- Forms the back and both sides of a floor-standing control cabinet for a dusty hall.
- Datum: x back from the front, y from the middle, z up from the floor sheet's underside; the shell starts at z = 2 mm.
- Roof and floor: 620 x 360 mm, 2 mm sheet, outer faces 1,325 mm apart.
- Door: 570 mm wide, centred, closing flush within the front. Its seal closes on a frame behind the gap, whose two upright jambs are welded inside the sides over the full height, their backs at x = 34 mm.
- Back: mounting panel on four welded standoffs with 11.7 mm spigots, y = ±235 mm, z = 170 and 1,210 mm. Earth boss alike at y = 100, z = 70. Mains inlet (50 mm) at y = 200, guard socket (22 mm) at y = -150, both z = 70.
- Side y = -310: 120 mm fan at x = 105, z = 1,210; cable plug, opening 35 x 65 mm, at x = 72, z = 66; eight spare 4.5 mm holes, closed by M4 screws, at x = 150, 180, 210 and 240, z = 28 and 108.
- Side y = +310: vent at x = 180, z = 200; main switch at x = 110, z = 1,150.
- The cabinet is lifted by its roof: 80 kg.
- 60 a year.

Every upright seam is a place for dust to enter and a weld to grind. I fold back, sides and front rims from one blank with four bends, so the only long seams left are at roof and floor, and inside along the door's two jambs.

The sheet is 2 mm DC01. It folds cleanly, and it holds the panel's standoffs and the lifting load through the roof's weld. The shell is 1,321 mm high, so it fits between the two end sheets.

At the front, each side turns in by 18 mm. The rim stiffens the free edge and leaves 584 mm, which gives the door 7 mm on each side.

All openings are laser-cut in the flat blank, so their positions cost nothing extra. The standoffs get 12 mm holes: their spigots locate themselves before welding. Fan and vent have 112 mm openings, high on one side and low on the other, so the air crosses the whole cabinet.

The model, in FreeCAD:

```python
"""Cabinet shell."""

import FreeCAD as App
import Part
from FreeCAD import Vector

X, Y, Z = Vector(1, 0, 0), Vector(0, 1, 0), Vector(0, 0, 1)
SIDES = (-1, 1)
CLEAR = {4: 4.5, 5: 5.5, 6: 6.6, 8: 9, 10: 11, 12: 13.5, 16: 17.5}  # ISO 273 clearance holes
CAB_D = 360
CAB_W = 620
CAB_H = 1325
CAB_T = 2
CAB_RIM = 18
BOSS_SPIGOT = 12
FAN_AT, FAN_SCREW, FAN_HOLE, VENT_AT = (105, 1210), 52.5, 112, (180, 200)
PLUG_AT = (72, 66)
PLUG_SCREW = (16, 41.5)
PLUG_HOLE = (35, 65)
SPARE_PLUG_HOLES = [(x, z) for x in (150, 180, 210, 240) for z in (28, 108)]
INLET_AT, INLET_SCREW, INLET_HOLE = (200, 70), 28, 50
BUTTON_D = 22
ISOLATOR_AT = (110, 1150)
ISOLATOR_SCREW = 24
ISOLATOR_HOLE = 12
GUARD_SOCKET_AT = (-150, 70)
PANEL_Z = 690
PANEL_SCREW = (235, 520)
SHELL_EARTH = (100, 70)


def grid(u, v):
    return [(i * u, j * v) for i in SIDES for j in SIDES]


def rounded_box(length, width, height, corner, r, along):
    """A box with its four edges parallel to along rounded."""
    box = Part.makeBox(length, width, height, corner)
    edges = [e for e in box.Edges if abs(e.tangentAt(e.FirstParameter).dot(along)) > 0.9]
    return box.makeFillet(r, edges)


def holes(shape, places, d, depth):
    """Drill into the shape at each place, a point and the outward normal there."""
    return shape.cut([Part.makeCylinder(d / 2, depth, p, up * -1) for p, up in places])


def around(spot, u, v):
    return [(spot[0] + a, spot[1] + b) for a, b in grid(u, v)]


def near(spots):
    return [(Vector(x, -w, z), Y * -1) for x, z in spots]


def far(spots):
    return [(Vector(x, w, z), Y) for x, z in spots]


def back(spots):
    return [(Vector(CAB_D, y, z), X) for y, z in spots]


w, t = CAB_W / 2, CAB_T
height = CAB_H - 2 * t

# Folded sheet, inner bend radius t, open at the front between the rims
shell = rounded_box(CAB_D, CAB_W, height, Vector(0, -w, t), 2 * t, Z)
shell = shell.cut(rounded_box(CAB_D - 2 * t, CAB_W - 2 * t, height, Vector(t, t - w, t), t, Z))
shell = shell.cut(Part.makeBox(2 * t, CAB_W - 2 * CAB_RIM, height, Vector(0, CAB_RIM - w, t)))

shell = holes(shell, near([FAN_AT]) + far([VENT_AT]), FAN_HOLE, t)
shell = holes(shell, back([INLET_AT]), INLET_HOLE, t)
shell = holes(shell, back([GUARD_SOCKET_AT]), BUTTON_D + 0.5, t)
shell = holes(shell, far([ISOLATOR_AT]), ISOLATOR_HOLE, t)
shell = holes(shell, back([*around((0, PANEL_Z), *PANEL_SCREW), SHELL_EARTH]), BOSS_SPIGOT, t)
plug_corner = Vector(PLUG_AT[0] - PLUG_HOLE[0] / 2, -w, PLUG_AT[1] - PLUG_HOLE[1] / 2)
shell = shell.cut(rounded_box(PLUG_HOLE[0], t, PLUG_HOLE[1], plug_corner, 3, Y))
shell = holes(shell, near(around(FAN_AT, FAN_SCREW, FAN_SCREW) + around(PLUG_AT, *PLUG_SCREW) + SPARE_PLUG_HOLES), CLEAR[4], t)
shell = holes(shell, far(around(VENT_AT, FAN_SCREW, FAN_SCREW) + around(ISOLATOR_AT, ISOLATOR_SCREW, ISOLATOR_SCREW)) + back(around(INLET_AT, INLET_SCREW, INLET_SCREW)), CLEAR[4], t)

result = shell
Part.show(result)
```
